If a slide overruns at its motor end, something soft must stop the ball nut before metal meets metal. This part sits round the screw and takes the motor's full push of 2,150 N.

Distances are from the fixed bearing support's end face:
- The support's face has a 22 mm opening round the screw, with a 0.3 mm chamfer.
- The nut's flange is to be caught from 21 mm away.
- The screw is 20 mm across and turns at up to 3,000 rpm.
- The flange has six screw heads, 10 mm across and 6 high, on a 47 mm circle. Its bore is 20.4 mm. Round the bore a plastic wiper, 28 mm across and 4 thick, lies flush in the flange's face and rests on the steel behind it.

In normal running the part must touch neither face. Oil mist is present. 600 a year.

A plain ring does the job. Its bore is 19.5 mm, so it grips the 20 mm thread and needs no fastening. At 20 mm long it leaves 1 mm to the bearing support and doesn't rub while it turns with the screw. When struck, it slides that millimetre and bears on the support. Nothing brings it back: after a strike it must be pushed 1 mm clear of the support before the slide runs again, or it rubs there.

The outside is 35 mm. The screw heads leave a 37 mm circle free, so the ring passes between them with 1 mm all round and meets the flat flange.

The smaller contact is on the support, round its opening: about 560 mm², or 3.8 MPa at full push. On the flange, part of the ring presses on the wiper, which is acetal with steel behind it and bears that pressure too. Polyurethane of 90 Shore A suits that and resists oil. Stopping a loaded slide at full speed is another matter and needs a test.

The ring is cut from bought tube. At 600 a year a mould would gain nothing over a saw cut.

The part in CadQuery (millimetres):

```python
"""Bumper. Its end toward the bearing support lies on z = 0, 1 mm from the support's face; z runs along the screw toward the nut."""

import cadquery as cq

BUMPER_BORE = 19.5
BUMPER_D, BUMPER_L = 35, 20  # it passes inside the heads of the nut's screws and meets the flange
d = BUMPER_D
length = BUMPER_L

ring = cq.Workplane("XY").circle(d / 2).circle(BUMPER_BORE / 2).extrude(length)

result = ring
```
